This is the main body of a suction pool cleaner, in which a loose soft wedge shuts two tubes in turn. Take x forward, y across and z up from the pool floor. The 40 mm PVC tubes lie one above the other, 42 mm apart, leaning 45 degrees forward; their centre line starts at x 0, z 41, and their ends sit 115 mm up it. The wedge (90 mm long, 35 mm wide, 25 degrees, apex radius 5.5 mm) points up that line, rocks about a cross axis 99 mm along it, and needs some 19 degrees of swing. It strikes with 0.7 N·m several times a second. A separate flank closes the body beyond y 21. A baffle, its top 13.5 mm up the tube line, keeps the wedge in its notch: it goes in from below after the wedge, stops against ribs in the body and catches on the sill, at z 27, of a window in each side, through which it is pressed in to let go. A ring with a 106 mm neck is cemented underneath at z 21, and a 20 x 5 mm strap clips in 47 mm below the tube line. A soft disc with a 107.5 mm bore turns on the ring's neck, under the body, which must reach out over it. The hose pulls 100 N along the tubes. Chlorinated water and sun; 30,000 a year; moulds without slanted slides.

The blows decide the split: seats, notch, ports and sockets belong in one piece, so that no joint crosses them. I injection mould it in ASA, which stands sun and takes solvent cement with PVC. The chamber is cored from the open flank, since a core from below would need a slanted slide.

The seats lie 22 degrees either side of the tube line. Less half the wedge's 25 degrees, that gives 9.5 degrees each way. The notch has a 5.75 mm radius at its narrow end, 0.25 mm over the apex. Each port is just under 30 mm wide at most, which leaves the 35 mm wedge about 2.7 mm of ledge on either side.

The sockets are 26 mm deep and 40.2 mm at the floor, with a 1.8 mm web between them there, so each tube is cemented all round. Ribs on the near wall guide the wedge with 0.5 mm of play. Three fins in front hold the strap, with a square ledge under the middle one for its barb.

The model, in FreeCAD:

```python
"""Near body shell. Seats, notch, ports, sockets and the strap's clip are all one moulding.
The hammer is the loose wedge, and the bottom cover the ring underneath. A station is measured up the tubes' centre line from x 0, z 41."""

import FreeCAD as App
import Part
from FreeCAD import Vector
import math

LEAN = 45
AXIS_Z = 41
DRAFT = 1
FINE_DRAFT = 0.6
PLAY = 0.25
JOINT_GAP = 0.1  # for the solvent cement in the far flank's lap and round the neck
WALL = 2.5
TUBE_PITCH = 42  # the tubes stand a little apart, for a mouldable web between their sockets
TUBE_START = 115
SOCKET_D, SOCKET_BORE, SOCKET_LEAD = 44.5, 40.2, 0.3  # for 40 mm PVC tube, 40.0 to 40.2
BODY_MOUTH = 141
PIVOT = 99
HAMMER_LENGTH = 90
HAMMER_WIDTH = 35
APEX_R = 5.5
HAMMER_R = HAMMER_LENGTH - APEX_R
SEAT_ANGLE, NOTCH_R = 22, APEX_R + PLAY
THROAT_D, PORT_END, PORT_END_D = 38, 38, 24.5
HAMMER_PLAY, HAMMER_END_PLAY = 0.5, 1  # a side, and to the baffle: the polyurethane swells in water
GUIDE_FIRST, GUIDE_PITCH, GUIDES, GUIDE_T, GUIDE_GAP = -28, 18, 4, 1.6, HAMMER_WIDTH + 2 * HAMMER_PLAY
GUIDE_RELIEF = 1.5
FLANGE_D, FLANGE_Z, FLANGE_TOP = 120, 21, 24.5
SEAT_WALL, BODY_HALF, BODY_TAPER = 3.3, 30, 7
REAR_X, REAR_SLOPE, REAR_CROWN, REAR_CORNER, BODY_EDGE = -44, 66, 220, 7, 3
CORE_SLOPE = REAR_SLOPE + 0.5  # the way in for hammer and baffle
SEAM_Y, SEAM_LIP_T, SEAM_LIP_H = 21, 1.2, 2.4  # the far flank's joint, clear of the hammer
CONE_START, CONE_END, CONE_END_D = 113, 33, 29
WINDOW_X, WINDOW_Z, WINDOW_CORNERS = (-24, 13), (27, 45), (3, 8)
FIN_T, FIN_SLOPE, FIN_HALF = 3, 6, (46, 38)
SIDE_FINS = ((-40, 52, 92), (-28, 84, 95))  # x and z of the rear tip, length
CLIP_FINS, CLIP_FIN_T, CLIP_REACH, CLIP_HALF = (35.5, 48.5, 61.5), 2.6, 36, 16
VALLEY_RIBS, VALLEY_RIB_T, VALLEY_HALF, PIP_D = (116.5, 124.5, 132.5), 2, 21.5, 4.4
VENT_AT, VENT_D = (-12.5, 61.5), 3
STEP_LINE, STEP_LINE_W, STEP_LINE_H = ((20, 44), (35.5, 26.5)), 1.6, 0.5
BAFFLE_TOP = PIVOT - HAMMER_R - HAMMER_END_PLAY
NECK_D = 106
NECK_SEAT = 0.8
SEAT_SLOPE = 35
BAND_W, BAND_T, BAND_FIT = 20, 5, 0.15
BARB_H = 1
BARB_HALF = 6.5
BODY_SLOT = 47
STRAP_START = 31


def sind(a):
    return math.sin(math.radians(a))


def cosd(a):
    return math.cos(math.radians(a))


def tand(a):
    return math.tan(math.radians(a))


def leaning(origin, slope):
    """A frame with z up a slope and y toward the far flank."""
    return App.Placement(origin, App.Rotation(Vector(0, 1, 0), 90 - slope))


def upright(origin, slope=0):
    """A frame with x up a slope and z toward the near flank."""
    return App.Placement(origin, App.Rotation(Vector(0, -1, 0), slope) * App.Rotation(Vector(1, 0, 0), 90))


TUBES = leaning(Vector(0, 0, AXIS_Z), LEAN)
SIDE = upright(Vector(0, 0, AXIS_Z), LEAN)
CORE = leaning(Vector(0, 0, FLANGE_Z), CORE_SLOPE)
SEAM = upright(Vector(0, SEAM_Y, 0))
BOTH_TUBES = [Vector(TUBE_PITCH / 2, 0, 0), Vector(-TUBE_PITCH / 2, 0, 0)]


def outline(corners, inset=0.0):
    """A closed wire in XY, from corners (x, y) or (x, y, fillet); the inset is for counterclockwise corners."""
    points = [Vector(c[0], c[1], 0) for c in corners]
    count = len(points)
    bends = []
    for i, corner in enumerate(corners):
        before = (points[i] - points[i - 1]).normalize()
        after = (points[(i + 1) % count] - points[i]).normalize()
        turn = 1 + before.dot(after)
        both = before + after
        point = points[i] + Vector(-both.y, both.x, 0) * (inset / turn)
        if len(corner) > 2:
            r = corner[2] - inset
            reach = r * abs(before.cross(after).z) / turn
            middle = point + (after - before).normalize() * (r * (math.sqrt(2 / turn) - 1))
            bends.append((point - before * reach, middle, point + after * reach))
        else:
            bends.append((point,))
    edges = []
    for i, bend in enumerate(bends):
        if len(bend) > 1:
            edges.append(Part.Arc(*bend).toShape())
        edges.append(Part.LineSegment(bend[-1], bends[(i + 1) % count][0]).toShape())
    return Part.Wire(edges)


def rectangle(x1, y1, x2, y2):
    return [(x1, y1), (x2, y1), (x2, y2), (x1, y2)]


def drafted(corners, frame, depth, draft):
    """A prism on a frame's XY plane, which narrows by the draft on its way."""
    end = outline(corners, abs(depth) * tand(draft)).translated(Vector(0, 0, depth))
    return Part.makeLoft([outline(corners), end], True, True).transformed(frame.toMatrix())


def half_space(origin, outward):
    """All that lies behind a plane."""
    block = Part.makeBox(600, 600, 300, Vector(-300, -300, -300))
    return block.transformed(App.Placement(origin, App.Rotation(Vector(0, 0, 1), outward)).toMatrix())


def mirrored(shape):
    return shape.mirror(Vector(0, 0, 0), Vector(0, 1, 0))


def turned(*profile):
    """A body of revolution about z, from corners (radius, height) or (radius, height, fillet)."""
    section = Part.Face(outline(profile)).rotated(Vector(0, 0, 0), Vector(1, 0, 0), 90)
    return section.revolve(Vector(0, 0, 0), Vector(0, 0, 1), 360)


def fin(corners, thickness, edge=0.8):
    """A plate about z = 0 with a rounded edge, which thins toward both sides for the mould halves."""
    face = Part.Face(outline(corners))
    box = face.BoundBox
    reach = box.YMax + 1
    tip = thickness / 2 - reach * tand(FINE_DRAFT)
    x = box.XMin - 1
    section = Part.Face(Part.makePolygon([
        Vector(x, 0, -thickness / 2),
        Vector(x, reach, -tip),
        Vector(x, reach, tip),
        Vector(x, 0, thickness / 2),
        Vector(x, 0, -thickness / 2),
    ]))
    prism = face.translated(Vector(0, 0, -thickness)).extrude(Vector(0, 0, 2 * thickness))
    plate = section.extrude(Vector(box.XLength + 2, 0, 0)).common(prism).Solids[0]
    rims = [e for e in plate.Edges if abs(e.CenterOfMass.z) > 0.1 and e.BoundBox.YMax > 0.01]
    plate = plate.makeFillet(edge, rims)
    return plate.fuse(mirrored(plate)).removeSplitter()


def band_section(width, thickness):
    """The section of the strap and of its slot: x across, y through the thickness."""
    half, crown = width / 2, thickness / 2
    r = crown - (half - crown) * tand(DRAFT)
    x = half - r
    top = Part.makePolygon([Vector(x, r, 0), Vector(0, crown, 0), Vector(-x, r, 0)])
    left = Part.Arc(Vector(-x, r, 0), Vector(-half, 0, 0), Vector(-x, -r, 0)).toShape()
    bottom = Part.makePolygon([Vector(-x, -r, 0), Vector(0, -crown, 0), Vector(x, -r, 0)])
    right = Part.Arc(Vector(x, -r, 0), Vector(half, 0, 0), Vector(x, r, 0)).toShape()
    return Part.Face(Part.Wire(top.Edges + [left] + bottom.Edges + [right]))


def band_slot(width, thickness, rise, start, end):
    """The slot for a band, in the tubes' frame."""
    slot = band_section(width + 2 * BAND_FIT, thickness + 2 * BAND_FIT).extrude(Vector(0, 0, end - start))
    frame = App.Placement(Vector(-rise, 0, start), App.Rotation(Vector(0, 0, 1), 90))
    return slot.transformed(frame.toMatrix())


def socket_pair(depth):
    """The room for both tube ends, widening from its floor at z = 0 to a lead-in; a web between them closes each socket all round."""
    r = SOCKET_BORE / 2
    mouth = r + depth * tand(FINE_DRAFT)
    socket = turned((0, 0), (r, 0), (mouth, depth - 2 * SOCKET_LEAD), (mouth + SOCKET_LEAD, depth), (mouth + SOCKET_LEAD, depth + 1), (0, depth + 1))
    return [socket.translated(p) for p in BOTH_TUBES]


def wedge_corner(offset, station, side):
    """Where a face of the valve's wedge, so far from the pivot, passes a station."""
    return station, side * (offset + (PIVOT - station) * sind(SEAT_ANGLE)) / cosd(SEAT_ANGLE)


def flank(inset):
    """The room behind the body's side: it narrows toward the tubes."""
    normal = CORE.Rotation.multVec(Vector(tand(BODY_TAPER), 1, tand(DRAFT)))
    return half_space(CORE.Base + Vector(0, BODY_HALF - inset, 0), normal)


def flank_face(body):
    """The flat side of half a body on +y."""
    flats = [f for f in body.Faces if isinstance(f.Surface, Part.Plane)]
    return max(flats, key=lambda f: f.CenterOfMass.y)


def rear_plane(inset):
    """At the foot of the body's rear, with z up its slope."""
    return leaning(Vector(REAR_X + inset, 0, FLANGE_Z), REAR_SLOPE)


def trim_flank_and_rear(blank, inset):
    """The half of a wedge on +y, cut to the side, crowned at the rear and rounded between the two."""
    crown = Part.makeCylinder(REAR_CROWN, 4 * REAR_CROWN, Vector(REAR_CROWN, 0, -2 * REAR_CROWN))
    crown = crown.transformed(rear_plane(inset).toMatrix())
    body = blank.common(flank(inset)).common(crown).Solids[0]
    corner = min(flank_face(body).Edges, key=lambda e: e.CenterOfMass.x)
    return body.makeFillet(REAR_CORNER - inset, [corner])


def housing():
    """The outside of the hammer's chamber."""
    offset, far = NOTCH_R + SEAT_WALL, -2 * PIVOT
    nose = PIVOT + offset
    corners = [
        (*wedge_corner(offset, nose, -1), BODY_EDGE + 1.5),
        (*wedge_corner(offset, nose, 1), BODY_EDGE + 1.5),
        wedge_corner(offset, far, 1),
        wedge_corner(offset, far, -1),
    ]
    blank = drafted(corners, SIDE, -2 * BODY_HALF, FINE_DRAFT)
    blank = blank.common(half_space(Vector(0, 0, FLANGE_Z + 1.5), Vector(0, 0, -1)))
    half = trim_flank_and_rear(blank, 0)
    # The rounding runs on from the nose all along the roof and down the front
    top = max(flank_face(half).Edges, key=lambda e: e.CenterOfMass.z)
    half = half.makeFillet(BODY_EDGE, [top])
    return half.fuse(mirrored(half)).removeSplitter()


def crossing(p, p_slope, q, q_slope):
    """Where two lines meet, each given by a point and its slope."""
    t = ((q[0] - p[0]) * sind(q_slope) - (q[1] - p[1]) * cosd(q_slope)) / sind(q_slope - p_slope)
    return p[0] + t * cosd(p_slope), p[1] + t * sind(p_slope)


def chamber_outline(inset=0.0):
    """The hammer's room on the seam, where it is widest: two seats, the notch between them, the rear wall and the way out through the foot."""
    r = NOTCH_R - inset + (SEAM_Y + HAMMER_WIDTH / 2) * tand(FINE_DRAFT)
    crown = SEAM_Y**2 / (2 * REAR_CROWN) + 0.1
    rear = REAR_X + WALL + crown + inset, FLANGE_Z
    station = PIVOT + r / sind(SEAT_ANGLE)
    apex = station * cosd(LEAN), AXIS_Z + station * sind(LEAN)
    return [
        (*apex, r),
        crossing(apex, LEAN - SEAT_ANGLE, rear, REAR_SLOPE),
        crossing(rear, REAR_SLOPE, (0, 0), 0),
        crossing(apex, LEAN + SEAT_ANGLE, (0, 0), 0),
    ]


def from_seam(inset, depth, draft):
    """The chamber's outline, drawn from the seam toward the near flank."""
    return drafted(chamber_outline(inset), SEAM, depth, draft)


def chamber():
    """The hammer's room; the loose hammer rolls by the seats' draft and lies flat on them."""
    block = Part.makeBox(2 * PIVOT, 2 * BODY_HALF, 1.5 * PIVOT, Vector(-PIVOT, 0, FLANGE_Z / 2))
    half = trim_flank_and_rear(block, WALL)
    room = half.fuse(mirrored(half)).removeSplitter()
    return room.common(from_seam(0, 2 * BODY_HALF, FINE_DRAFT))


def guides():
    """The ribs on the far flank, or mirrored on the near one, that guide the hammer's cheeks and stop the baffle."""
    y = GUIDE_GAP / 2
    start = BAFFLE_TOP + 0.1
    room = drafted(chamber_outline(WALL), upright(Vector(0, y, 0)), -BODY_HALF, -FINE_DRAFT)
    above = drafted(rectangle(start, -PIVOT, start + 2 * PIVOT, PIVOT), upright(Vector(0, y, AXIS_Z), LEAN), -BODY_HALF, -FINE_DRAFT)
    room = room.common(above).common(flank(WALL / 2))
    ribs = []
    for k in range(GUIDES):
        x = GUIDE_FIRST + k * GUIDE_PITCH
        strip = rectangle(-2 * PIVOT, -x - GUIDE_T / 2, 2 * PIVOT, -x + GUIDE_T / 2)
        ribs.append(drafted(strip, upright(Vector(0, y, FLANGE_Z), CORE_SLOPE), -BODY_HALF, -FINE_DRAFT).common(room))
    # The first rib only stops the baffle; it stands back, so that the hammer's corner can't catch on it
    relief = Part.makeBox(GUIDE_PITCH, 2 * GUIDE_RELIEF, 4 * PIVOT, Vector(GUIDE_FIRST - GUIDE_PITCH / 2, y - GUIDE_RELIEF, -2 * PIVOT))
    ribs[0] = ribs[0].cut(relief.transformed(CORE.toMatrix()))
    return ribs


def seam_lip(grow):
    """The lip round the far shell's chamber, grown to its rebate in the near shell; it stops short of the foot and so locates the shell both ways."""
    lip = from_seam(-SEAM_LIP_T - grow, SEAM_LIP_H + 2 * grow, DRAFT)
    return lip.common(half_space(Vector(0, 0, FLANGE_TOP + 2 - grow), Vector(0, 0, -1)))


def strap_station(z):
    """Where the strap's upper face passes a height, on its way through the body's clip."""
    return (z - AXIS_Z - (BAND_T / 2 - BODY_SLOT) * cosd(LEAN)) / sind(LEAN)


def body_ledge():
    """The station of the square ledge under the clip's middle fin, which the strap's barb catches behind."""
    return strap_station(CLIP_FINS[1] - CLIP_FIN_T / 2) - BARB_H - 2 * BAND_FIT


def tube_cores():
    """Both sockets, the passages down to the ports, and the strap's slot."""
    cores = [s.translated(Vector(0, 0, TUBE_START)) for s in socket_pair(BODY_MOUTH - TUBE_START)]
    passage = turned((0, PORT_END), (PORT_END_D / 2, PORT_END), (THROAT_D / 2, TUBE_START), (0, TUBE_START))
    cores += [passage.translated(p) for p in BOTH_TUBES]
    cores.append(band_slot(BAND_W, BAND_T, -BODY_SLOT, STRAP_START, BODY_MOUTH + 1))
    return [c.transformed(TUBES.toMatrix()) for c in cores]


def side_fin(length):
    rear, front = FIN_HALF
    return fin([(-2, 0), (1, rear + 2, 30), (length + 2, front, 14), (length + 2, 0)], FIN_T)


def clip_fin():
    return fin([(0, 0), (-1, CLIP_HALF, 7), (-2 * CLIP_REACH, CLIP_HALF, 7), (-2 * CLIP_REACH, 0)], CLIP_FIN_T)


def under_flange():
    """The recess in the flange that the neck is cemented into, with the shallow cone that centres it."""
    r = NECK_D / 2 + JOINT_GAP
    return turned((0, FLANGE_Z), (r, FLANGE_Z), (r - NECK_SEAT / tand(SEAT_SLOPE), FLANGE_Z + NECK_SEAT), (0, FLANGE_Z + NECK_SEAT))


def valve_chest():
    """The flange and the finned outside of the hammer's chamber."""
    fins = []
    for x, z, length in SIDE_FINS:
        frame = App.Placement(Vector(x, 0, z), App.Rotation(Vector(0, 1, 0), -FIN_SLOPE))
        fins.append(side_fin(length).transformed(frame.toMatrix()))

    # A raised line runs down the flank beside the window
    start, end = (Vector(x, 0, z) for x, z in STEP_LINE)
    along = (end - start).normalize() * (STEP_LINE_W / 2)
    across = Vector(-along.z, 0, along.x)
    slot = Part.Face(Part.Wire([
        Part.LineSegment(start - across, end - across).toShape(),
        Part.Arc(end - across, end + along, end + across).toShape(),
        Part.LineSegment(end + across, start + across).toShape(),
        Part.Arc(start + across, start - along, start - across).toShape(),
    ]))
    line = mirrored(slot.extrude(Vector(0, 2 * BODY_HALF, 0)).common(flank(-STEP_LINE_H)))

    edge = FLANGE_TOP - FLANGE_D / 2 * tand(FINE_DRAFT)
    section = Part.Face(Part.makePolygon([
        Vector(-FLANGE_D, -FLANGE_D / 2, FLANGE_Z),
        Vector(-FLANGE_D, FLANGE_D / 2, FLANGE_Z),
        Vector(-FLANGE_D, FLANGE_D / 2, edge),
        Vector(-FLANGE_D, 0, FLANGE_TOP),
        Vector(-FLANGE_D, -FLANGE_D / 2, edge),
        Vector(-FLANGE_D, -FLANGE_D / 2, FLANGE_Z),
    ]))
    flange = section.extrude(Vector(2 * FLANGE_D, 0, 0))
    flange = flange.common(turned((0, 0), (FLANGE_D / 2 - 0.01, 0), (FLANGE_D / 2 - 0.01, FLANGE_TOP + 0.3, 2), (0, FLANGE_TOP + 0.3)))
    flange = flange.cut(under_flange())
    chest = flange.multiFuse([housing()] + fins + [line]).removeSplitter()

    # Side window, and the vent that lets the air out from under the baffle
    small, large = WINDOW_CORNERS
    corners = [
        (WINDOW_X[0], WINDOW_Z[0], small),
        (WINDOW_X[1], WINDOW_Z[0], small),
        (WINDOW_X[1], WINDOW_Z[1], large),
        (WINDOW_X[0], WINDOW_Z[1], small),
    ]
    window = drafted(corners, upright(Vector(0, 0, 0)), FIN_HALF[0], -FINE_DRAFT)
    vent = Part.makeCylinder(VENT_D / 2, FIN_HALF[0], Vector(VENT_AT[0], 0, VENT_AT[1]), Vector(0, -1, 0))
    return chest.cut(window).cut(vent)


def near_shell_skin():
    """The outside of the valve body, without its far flank."""
    forward = CORE.Rotation.multVec(Vector(1, 0, 0))
    front = half_space(CORE.Base + forward * BODY_HALF, forward * -1)
    parts = [clip_fin().translated(Vector(z + CLIP_REACH, 0, z)).common(front) for z in CLIP_FINS]

    tube = turned((0, CONE_END), (CONE_END_D / 2, CONE_END), (SOCKET_D / 2, CONE_START), (SOCKET_D / 2, BODY_MOUTH, 1), (0, BODY_MOUTH))
    parts += [tube.translated(p).transformed(TUBES.toMatrix()) for p in BOTH_TUBES]

    x, y = body_ledge(), BAND_T / 2 - BODY_SLOT - 0.5
    blocks = [([(x, y), (x + CLIP_FIN_T, y), (x, y + CLIP_FIN_T)], BARB_HALF + 0.5)]
    # Three ribs, a pip and a bridge in the valley between the sockets
    for s in VALLEY_RIBS:
        blocks.append((rectangle(s - VALLEY_RIB_T / 2, -TUBE_PITCH * 0.4, s + VALLEY_RIB_T / 2, TUBE_PITCH * 0.4), VALLEY_HALF))
    s, half = BODY_MOUTH - VALLEY_RIB_T - 0.6, (VALLEY_RIB_T + 1) / 2
    blocks.append((rectangle(s - half, -TUBE_PITCH / 4, s + half, TUBE_PITCH / 4), VALLEY_HALF * 0.65))
    for corners, reach in blocks:
        parts += [drafted(corners, SIDE, depth, FINE_DRAFT) for depth in (reach, -reach)]
    reach = VALLEY_HALF + 1
    for way in (1, -1):
        pip = Part.makeCone(PIP_D / 2, PIP_D / 2 - reach * tand(FINE_DRAFT), reach, Vector(VALLEY_RIBS[0], 0, 0), Vector(0, 0, way))
        parts.append(pip.transformed(SIDE.toMatrix()))

    chest = valve_chest().common(half_space(Vector(0, SEAM_Y, 0), Vector(0, 1, 0)))
    return chest.multiFuse(parts).removeSplitter()


part = near_shell_skin()
part = part.cut(chamber())
part = part.cut(seam_lip(JOINT_GAP))
for core in tube_cores():
    part = part.cut(core)
part = part.multiFuse([mirrored(rib) for rib in guides()])

result = part.removeSplitter()
Part.show(result)
```
